A display robot carries both arms and its neck on one horizontal member across the chest. Take the mast's centre line as x = 0.

The mast, a 30 mm square steel tube, ends at 1,331 mm above the floor. The member's ends meet steel shoulder plates at x = ±274. On top, at 1,361 mm, sit two motor brackets with M5 threads at x = ±203 and ±223, and the neck's bracket with M5 threads at ±94. They can only be screwed from below. The chest box hangs on its rear face by two stays with upright 5.5 mm slots at x = ±245 and ±259, 1,346 mm up. They hold the box's side walls, at x = ±304.

Worst load: the whole robot, 42 kg, is lifted by the chest box, half on each stay. A 50 N knock on a straight arm, 339 mm outside and 455 mm below the member's end, and a push of 100 N at the shoulder also occur. Four a year, for indoor use.

Faces at 1,331 and 1,361 mm leave 30 mm of height, so stock 30 × 30 × 3 mm tube in S235 fits. It is sawn to 548 mm, then welded to the mast and shoulder plates.

The knock acts 690 mm from the neck's screw holes: 50 × 0.69 = 34.5 N·m. With the holes taken off, the section modulus is about 1.8 cm³, so the stress is 19 MPa. Lifting puts 42 × 9.81 / 2 = 206 N on each side wall, 210 mm outside the same holes: 206 × 0.21 = 43.3 N·m, or 24 MPa. S235 yields at 235 MPa.

The bracket screws must not squeeze the tube. Their heads pass 10 mm holes in the lower wall and bear inside on the upper wall, which has 5.5 mm holes. Short M5 × 10 screws then clamp only 3 mm of steel to the brackets.

The stays are screwed on from behind, so the rear wall has four M5 threads, at mid height. They carry the chest box, and the robot when it is lifted by the box. Each wall's 206 N then pulls 52 mm outside the middle of two screws that stand 14 mm apart, so up to 206 × 52 / 14 + 103 = 868 N falls to the outer one. It acts along the upright slot, so friction must hold it: at a coefficient of 0.2, that takes 868 / 0.2 = 4.3 kN of clamping. Tightened to 5 N·m, an M5 screw gives about 5 kN. In 3 mm of wall its thread has some 41 mm² in shear, so 5,000 / 41 = 122 MPa; S235 yields in shear at about 136 MPa, so 3 mm is enough. If a stay slips all the same, its screws meet the slots' ends, and 868 N across the thread is 868 / (5 × 3) = 58 MPa.

The model, in build123d:

```python
"""Shoulder beam. The brackets' screws pass through the lower wall and clamp only the upper.
The beam is built about its own middle, 1,346 mm above the floor: z runs along it, as the brief's x does; x points up, and y to the robot's front."""

from build123d import *

CLEAR = {2: 2.3, 2.2: 2.5, 2.9: 3.3, 3: 3.4, 3.5: 4, 4: 4.5, 4.8: 5.3, 5: 5.5, 6: 6.6, 8: 9}  # clearance holes
TUBE, TUBE_WALL, TUBE_R = 30, 3, 4  # the square tube's side, wall and outer corner radius
STAY_BOLTS = (245, 259)
STAY_BOLT_Z = 1346
BEAM_TOP = 1361
BEAM_HALF = 274
BRACKET_T = 3
NECK_BOLT_X = 94
MOTOR_BOLTS = (203, 223)


def at(point, way=(0, 0, 1), x=None):
    """A place whose z points along way; a screw's shank points against it."""
    return Plane(origin=point, x_dir=x, z_dir=way).location


def on(frames, places):
    """Each of the places in each of the frames."""
    return [frame * place for frame in frames for place in places]


def rod(places, d, low, high, mode=Mode.ADD):
    """A round boss at each place, from low to high along its z."""
    with Locations(*[place * Pos(0, 0, (low + high) / 2) for place in places]):
        Cylinder(d / 2, high - low, mode=mode)


def drill(places, d, depth, above=0):
    rod(places, d, -depth, above, Mode.SUBTRACT)


def slab(sketch, low, high, mode=Mode.ADD):
    """Extrudes a sketch that lies on XY."""
    extrude(Pos(0, 0, low) * sketch, high - low, dir=(0, 0, 1), mode=mode)


def plate(length, width, radius=5):
    with BuildSketch() as sketch:
        RectangleRounded(length, width, radius)
    return sketch.sketch


def square_tube(low, high, size=TUBE, wall=TUBE_WALL, radius=TUBE_R):
    slab(plate(size, size, radius), low, high)
    slab(plate(size - 2 * wall, size - 2 * wall, radius - wall), low, high, Mode.SUBTRACT)


STAY_BOLT_HOLES = [at((s * x, TUBE / 2 + BRACKET_T, STAY_BOLT_Z), (0, 1, 0), (0, 0, 1)) for s in (1, -1) for x in STAY_BOLTS]


def bar(low, high, *drillings):
    with BuildPart() as piece:
        square_tube(low, high)
        for holes, d, depth in drillings:
            drill(holes, d, depth)
    return piece.part


BEAM = at((0, 0, BEAM_TOP - TUBE / 2), (1, 0, 0), (0, 0, 1))
BEAM_HOLES = [at((s * x, 0, BEAM_TOP - TUBE_WALL), (0, 0, -1)) for xs in (MOTOR_BOLTS, [NECK_BOLT_X]) for s in (1, -1) for x in xs]
BEAM_TOPS, BEAM_WAY = on([BEAM.inverse()], BEAM_HOLES), 10
BEAM_WAYS = [hole * Pos(0, 0, TUBE - TUBE_WALL) for hole in BEAM_TOPS]
BEAM_TAPS = [BEAM.inverse() * hole * Pos(0, 0, -BRACKET_T) for hole in STAY_BOLT_HOLES]

result = bar(-BEAM_HALF, BEAM_HALF, (BEAM_TOPS, CLEAR[5], TUBE_WALL), (BEAM_WAYS, BEAM_WAY, TUBE_WALL), (BEAM_TAPS, 5, TUBE_WALL))
```
